Datum: x from the boat's centre line, y from the stern, z from the keels.

- Parts a bait well into two halves that are emptied separately.
- Well ends: y 164 and 422 up to z 130, then sloping from y 165.5 and 420.5 at z 132 out to y 141 and 433 at z 172. A lip from z 128.5 to 131.5 stands in to y 165.7 and 420.3.
- Upright grooves at both ends of the upper well take it from above. They are 2.6 wide at their foot and open to 3.2 at z 162, where they end. Below z 130 a small rib, 1.6 proud, meets each end.
- Two doors close the bottom. Their tops are at z 107.5, with a 1 mm slot between them at x 0, and they swing downward.
- The carrying handle's legs pass over the well's ends, just above a deck at z 183 aft and 189 forward. They are hollow; their inner walls, at about y 140 to 142 and 424 to 426, can hold the part down.
- Load: one half full of wet bait, the other empty, about 5 N sideways.
- Fresh water; 4,000 a year.

The part is a wall held at its ends, pushed sideways by wet bait, with a free lower edge just where the doors meet. I mould it flat in ABS, 2.4 thick to slide in the grooves.

The lower edge gets a hollow gable foot, 18 wide and 9.2 high. It stiffens the span, sheds bait to either side and laps each door by 8.5 mm, so that the slot is covered. Its underside is at z 108.2, which clears the doors by 0.7. A slide draws the hollow.

The top edge is at z 170, with a raised bead against bowing. At each end a horn rises to just under the deck's surface, where the handle traps it, so the divider needs no screws. I expect about 1.3 mm of movement with one side full, to be tested.

The part in CadQuery (millimetres):

```python
"""Divider. Splits the well in two. Drawn lying flat: its x is the boat's y, its y the boat's z, and its z the boat's x."""

import math
import cadquery as cq

FLOOR = 108
SADDLE, SADDLE_RISE, SADDLE_HALF, SHOULDER_BLEND = 183, 0.02, 58, 48
SHOULDER, SHOULDER_CROWN, CROWN_Y, CROWN_SPREAD = 191, 15, 285, 140
SQUEEZED = 2
WELL_Y0 = 164
WELL_Y1 = 422
WELL_SEAM = 130
FUNNEL = [(WELL_SEAM + SQUEEZED, 60.5, 165.5, 420.5, 10), (172, 80, 141, 433, 20), (212, 124, 116, 445, 30)]  # z, half width, ends, corner
DIVIDER, DIVIDER_TOP, DIVIDER_FOOT, FOOT_HALF, FOOT_H = 2.4, 170, FLOOR + 0.2, 9, 9.2


def deck_top(x, y):
    """Two shoulders with a saddle between them, before the edges are rounded over."""
    saddle = SADDLE + (y - FUNNEL[1][2]) * SADDLE_RISE
    shoulder = SHOULDER + SHOULDER_CROWN * math.exp(-(((y - CROWN_Y) / CROWN_SPREAD) ** 2))
    t = min(max((abs(x) - SADDLE_HALF) / SHOULDER_BLEND, 0), 1)
    return saddle + (shoulder - saddle) * t * t * (3 - 2 * t)


def funnel_at(z):
    """The well's half width, ends and corner radius at that height."""
    low, high = FUNNEL[:2] if z < FUNNEL[1][0] else FUNNEL[1:]
    return [a + (b - a) * (z - low[0]) / (high[0] - low[0]) for a, b in zip(low[1:], high[1:])]


def divider_hollow():
    """The room under the divider's foot."""
    toe = FOOT_HALF - 1.8
    return (
        cq.Workplane("YZ")
        .workplane(offset=WELL_Y0)
        .polyline([(DIVIDER_FOOT - 1, -toe - 1), (DIVIDER_FOOT + toe, 0), (DIVIDER_FOOT - 1, toe + 1)])
        .close()
        .extrude(WELL_Y1 - WELL_Y0)
    )


low, (y0, y1) = FUNNEL[0][0], FUNNEL[0][2:4]
_, aft, fore, _ = funnel_at(DIVIDER_TOP)
horn_aft, horn_fore = deck_top(0, aft) - 0.5, deck_top(0, fore) - 0.5
corners = [(y0 + 0.7, DIVIDER_FOOT), (y1 - 0.7, DIVIDER_FOOT), (y1 - 0.7, low - 0.3), (y1, low), (fore, DIVIDER_TOP), (fore, horn_fore),
           (fore - 12, horn_fore), (fore - 34, DIVIDER_TOP), (aft + 26, DIVIDER_TOP), (aft + 4, horn_aft), (aft - 5, horn_aft), (aft, DIVIDER_TOP), (y0, low), (y0 + 0.7, low - 0.3)]
gable = [(DIVIDER_FOOT, FOOT_HALF), (DIVIDER_FOOT + 1, FOOT_HALF), (DIVIDER_FOOT + FOOT_H, DIVIDER / 2)]

foot_room = (
    cq.Workplane("XY", origin=((y0 + y1) / 2, (FLOOR - 2 + low) / 2, 0))
    .rect(y1 - y0 - 1.4, low - FLOOR + 2)
    .extrude(FOOT_HALF + 1, both=True, taper=1)
)
foot = (
    cq.Workplane("YZ")
    .workplane(offset=y0)
    .polyline(gable + [(z, -x) for z, x in gable[::-1]])
    .close()
    .extrude(y1 - y0)
    .intersect(foot_room)
)

# a stiffening bead
bead = (
    cq.Workplane("XY", origin=((y0 + y1) / 2, DIVIDER_TOP - 3, 0))
    .placeSketch(cq.Sketch().rect(y1 - y0 - 16, 4).vertices().fillet(1.5))
    .extrude(DIVIDER / 2 + 0.8, both=True, taper=30)
)

result = (
    cq.Workplane("XY")
    .polyline(corners)
    .close()
    .extrude(DIVIDER / 2, both=True)
    .union(foot)
    .cut(divider_hollow())
    .union(bead)
)
```
